- A drone's propeller blades fold back for transport. Each turns on one of these at the hub; 2,400 a year.
- Datum: the hub's top face, on the blade's pivot.
- Hub: a 12 mm seat, 2 mm deep, over an M5 thread.
- Strap above: underside 8.7 mm over the datum, with a matching 12 mm seat 2 mm deep. An M5 screw comes down through it.
- Between them: the blade's 6 mm eye with a 12.2 mm bore, washers, and a spring washer that needs a constant gap to give steady friction.
- At 3,300 rpm the blade pulls outward with 2.0 kN. The screw must not carry this.
- Wet with crop chemicals.

The pull must go into the hub and strap without bending the screw, so the bush itself stands in both seats. It is turned from stainless 303 bar, which resists the spray and cuts cleanly.

At 11.95 mm outside it slips into the 12 mm seats with 0.05 mm of play and lets the blade's 12.2 mm eye turn freely. The 5.1 mm bore passes the M5 screw closely. That leaves 92 mm2 of steel. In double shear, 1,000 N over 92 mm2 is 11 MPa.

The length is 12.7 mm: 8.7 mm of gap and two seats of 2 mm. The screw therefore clamps strap, bush and hub solid, and the blade's friction comes from the spring washer alone, however hard the screw is tightened. A bush short enough to flatten the spring washer would let the strap pinch the blade.

A 0.5 mm chamfer on the upper end guides the strap on.

The part in FreeCAD (millimetres):

```python
"""Blade bush. z = 0 is its lower end, on the floor of the hub's seat, 2 mm below the hub's top face."""

import FreeCAD as App
import Part
from FreeCAD import Vector

LEAD_IN = 0.5
WASHER_T = 1
BLADE_ROOT_T = 6
BUSH_D, BUSH_BORE = 11.95, 5.1
BUSH_SEAT = 2
WAVE_GAP = 0.7  # a wave washer under each blade gives its friction
BUSH_L = WAVE_GAP + BLADE_ROOT_T + 2 * (WASHER_T + BUSH_SEAT)
BUSH_OUTSIDE = [(0, BUSH_D), (BUSH_L - LEAD_IN, BUSH_D), (BUSH_L, BUSH_D - 2 * LEAD_IN)]
inside = [(0, BUSH_BORE), (BUSH_L, BUSH_BORE)]

points = [Vector(d / 2, 0, a) for a, d in [*BUSH_OUTSIDE, *reversed(inside)]]
section = Part.Face(Part.makePolygon(points + points[:1]))
body = section.revolve(Vector(0, 0, 0), Vector(0, 0, 1), 360)

result = body
Part.show(result)
```
